A camera is clamped to a pallet truck's mast at shoulder height. The clamp has two halves; this is the plain one, behind the mast.

Measured from the mast's axis:
- The mast is a 40 mm round steel tube.
- The front half, which carries the camera, is 26 mm high and ends 0.5 mm ahead of the axis. It has M4 threads 26 mm to either side, at mid-height, for cap screws 20 mm long put in from behind.
- The camera stands 102 mm ahead. A sideways shove of 300 N on it must not turn the clamp: 31 N m.
- People walk close by, so there should be no sharp edges.
- Indoors, in plain sight.
- 300 a year.

The two screws do the holding. An M4 of grade 8.8 pulls about 4 kN, so the halves squeeze the tube with 8 kN. With friction of 0.15 on both sides at 20 mm radius, that resists 2 x 0.15 x 8000 x 0.02 = 48 N m, more than the 31 N m asked.

To keep that force on the tube, the half also ends 0.5 mm short of the axis, so a 1 mm gap stays open between the two. The wall round the 40 mm bore is 7 mm. The ears are 10.5 mm thick, so a 20 mm screw still reaches 8.5 mm into the front half. Spot faces of 8 mm seat the heads square on the ears, and 6 mm fillets join ears to body.

At 300 a year it is milled from a block of 6061, as high as its mate, then tumbled and powder coated.

CAD program (build123d, mm):

```python
"""Clamp back, about the mast's axis at the clamp's mid-height. It is drawn turned round: +x, here AHEAD, points to the rear of the truck."""

import math
from build123d import *

SIDES = (-1, 1)
UP = (0, 0, 1)
AHEAD = (1, 0, 0)
LEFT = (0, 1, 0)
PITCH = {3: 0.5, 4: 0.7, 5: 0.8, 6: 1, 8: 1.25, 10: 1.5}
CLEAR = {3: 3.4, 4: 4.5, 5: 5.5, 6: 6.6, 8: 9, 10: 11}
POLE_D = 40
CLAMP_H = 26
CLAMP_D = 54
CLAMP_EARS = 52
CLAMP_GAP = 1
EAR_FACE = 11
CRADLE_HOLES = [(-7, -8.5), (7, 8.5)]
CAMERA_LEAD = 11
HIGH = (Align.CENTER, Align.CENTER, Align.MAX)
CUT = Mode.SUBTRACT


def on(point, way=UP, x=None):
    """A place whose z points along way."""
    return Plane(point, x_dir=x or (LEFT if abs(Vector(way).X) > 0.9 else AHEAD), z_dir=way).location


def drilled(places, d, depth):
    with Locations(*places):
        Cylinder(d / 2, depth, align=HIGH, mode=CUT)


def tapped(places, d, depth):
    """Blind threads, with the tap drill's hole two pitches deeper."""
    drilled(places, d, depth)
    drilled(places, d - PITCH[d], depth + 2 * PITCH[d])


END_VIEW = Plane.YZ
nose = 0

with BuildPart() as half:
    with BuildSketch() as plan:
        Circle(CLAMP_D / 2)
        Rectangle(2 * EAR_FACE, CLAMP_EARS + 11)
        if nose:
            Rectangle(nose, 22, align=(Align.MIN, Align.CENTER))
        split(bisect_by=END_VIEW.offset(CLAMP_GAP / 2), keep=Keep.TOP)
        fillet([v for v in plan.vertices() if v.X > 1 and abs(math.hypot(v.X, v.Y) - CLAMP_D / 2) < 0.01 and abs(v.Y) > 1], 6)
        Circle(POLE_D / 2, mode=CUT)
    extrude(amount=CLAMP_H / 2, both=True)
    seats = [on((CLAMP_D / 2, side * CLAMP_EARS / 2, 0), AHEAD) for side in SIDES]
    drilled(seats, 4 if nose else CLEAR[4], CLAMP_D / 2)
    if nose:
        drilled([on((nose, 0, 0), AHEAD)], CAMERA_LEAD, nose)
        tapped([on((nose, *at), AHEAD) for at in CRADLE_HOLES], 4, 10)
    else:
        drilled(seats, 8, CLAMP_D / 2 - EAR_FACE)  # spot faces

result = half.part
```
